Design the load deck of a table-top scissor lift worked by thumb through a syringe. It hinges at one end and simply lies on two legs toward the other.

Take the hinge axis as datum. Two holders, 27 mm long and 10 mm wide, are centred on it; their outer faces are 78 mm apart and their top faces 6 mm above it. The upper ends of the two supporting legs touch the deck's underside 3 to 4 mm above the level of the axis. They slide along it from 145 mm away, when raised, to 231 mm away, when lowered. The hinged legs pass outside with 78.6 mm between them.

The load is 250 g at the middle. Every newton on the deck costs the thumb 3.85 N at the start of the lift, so weight matters. Used indoors, with splashes.

Length comes from the lowered position. The legs then touch 231 mm from the hinge, and the deck reaches 251.5 mm, so they keep 20 mm of cover. With 13.5 mm behind the hinge that makes 265 mm. A width of 78 mm leaves 0.3 mm to each hinged leg.

Plywood of 3 mm is enough. With 2.45 N at the middle of the deck, 119 mm from the hinge and 112 mm from the legs, the moment is 2.45 × 119 × 112 / 231 = 141 N mm. On a section modulus of 78 × 3² / 6 = 117 mm³ that is 1.2 MPa. The deck weighs about 42 g; 6 mm plywood would double that and add 1.6 N to the thrust.

The panel is sawn, and two corner housings 1 mm deep are routed in the underside. They bring the holders' tops to the right height and line up their bores. The underside is then 5 mm above the axis at the hinge, and the deck dips half a degree toward the legs. Reliefs of 3 mm clear the housings' corners.

The part in CadQuery (millimetres):

```python
"""Deck. It lies upright with its underside at z = 0; x runs from the free end toward the hinge, whose axis is at x = 251.5, z = -5."""

import cadquery as cq

STRIP = 10  # planed square strip
PLATE = 3  # plywood of the deck
HOUSING = 1
RELIEF_D, RELIEF_IN = 3, 1  # clears the corners of a housing
DECK_L, DECK_W = 265, 78
HOLDER_L = 27
SIDES = (-1, 1)  # near, far


def corner_seats(end, toward, width):
    """The housings for two holders in the corners at one end of a board; they run out through its edges."""
    xs = sorted((end - toward * RELIEF_D, end + toward * HOLDER_L))
    return [(xs[0], min(ys), xs[1], max(ys)) for ys in [(s * (width / 2 - STRIP), s * (width / 2 + RELIEF_D)) for s in SIDES]]


def reliefs(x0, y0, x1, y1):
    return [(x, y) for x in (x0 + RELIEF_IN, x1 - RELIEF_IN) for y in (y0 + RELIEF_IN, y1 - RELIEF_IN)]


def housing(x0, y0, x1, y1, floor):
    """What the router takes away for one seat, from the level floor upward."""
    corners = (
        cq.Workplane("XY", origin=(0, 0, floor))
        .pushPoints(reliefs(x0, y0, x1, y1))
        .circle(RELIEF_D / 2)
        .extrude(HOUSING)
    )
    return (
        cq.Workplane("XY", origin=(x0, y0, floor))
        .box(x1 - x0, y1 - y0, HOUSING, centered=False)
        .union(corners)
    )


DECK_SEATS = corner_seats(DECK_L, -1, DECK_W)

deck = cq.Workplane("XY").box(DECK_L, DECK_W, PLATE, centered=(False, True, False))
for seat in DECK_SEATS:
    deck = deck.cut(housing(*seat, floor=0))

result = deck
```
